An emergency stop button sits high on a robot's back, and this part is its raised surround.
- Panel: 3 mm ABS, nearly flat, with a 37 mm hole. The part goes in from outside.
- Button: 22 mm type to IEC 60947-5-1, for a 22.3 mm panel hole. Its flange is 29.5 mm across; its nut, 29 mm across, is tightened from behind.
- The button's head is 30 mm across. Its underside stands 18 mm above the mounting face and drops 5 mm when pressed. Nothing may hinder that.
- The surround should hide the button's body and be easy to spot.
- A person may strike the button with 200 N.
- Two screws in the panel, 36 mm to either side of the centre, must stay reachable.
- Quantity: 200 a year.

Pressing must never be blocked, and that sets the height. The mounting floor is 3 mm thick and the collar rises to 14 mm, 11 mm above the mounting face. The pressed head comes down to 13 mm, so 2 mm stay free.

Outside, the collar is a cone from 44 mm at the foot to 36 mm at the rim, with the rim rounded by 1.5 mm. Inside, a 31 mm bore clears the button's flange, and the floor has the standard 22.3 mm hole.

Below the foot a ring, 36.5 mm outside, centres the part in the 37 mm panel hole. It is 32 mm inside, so the 29 mm nut turns freely in it.

The foot overlaps the hole by 3.5 mm all round. It spreads 200 N over about 445 mm², or 0.45 MPa, so the bond isn't what carries the blow.

Sintered PA12, filled, sanded and painted yellow, RAL 1003, does this without a tool. Orange would be easy to spot too, but ISO 13850 asks for yellow behind the red head of an emergency stop.

The model, in FreeCAD:

```python
"""Stop seat. Its collar rises round the button's body and ends under the pressed head."""

import FreeCAD as App
import Part
from FreeCAD import Vector

FIT = 0.25
STOP_COLLAR = (44, 36, 14)
PANEL_T = 3

foot, rim, height = STOP_COLLAR

# painted yellow, RAL 1003, for ISO 13850
stop_seat = Part.makeCone(foot / 2, rim / 2, height)
top_edges = [e for e in stop_seat.Edges if e.CenterOfMass.z > height - 0.01]
stop_seat = stop_seat.makeFillet(1.5, top_edges)

ring = Part.makeCylinder(18.5 - FIT, 4.5, Vector(0, 0, -4.5))
ring = ring.cut(Part.makeCylinder(16, 4.5, Vector(0, 0, -4.5)))
stop_seat = stop_seat.fuse(ring).removeSplitter()

hole = Part.makeCylinder(22.3 / 2, height)  # IEC 60947-5-1 panel hole
counterbore = Part.makeCylinder(15.5, height - PANEL_T, Vector(0, 0, PANEL_T))
stop_seat = stop_seat.cut(hole).cut(counterbore).removeSplitter()

result = stop_seat
Part.show(result)
```
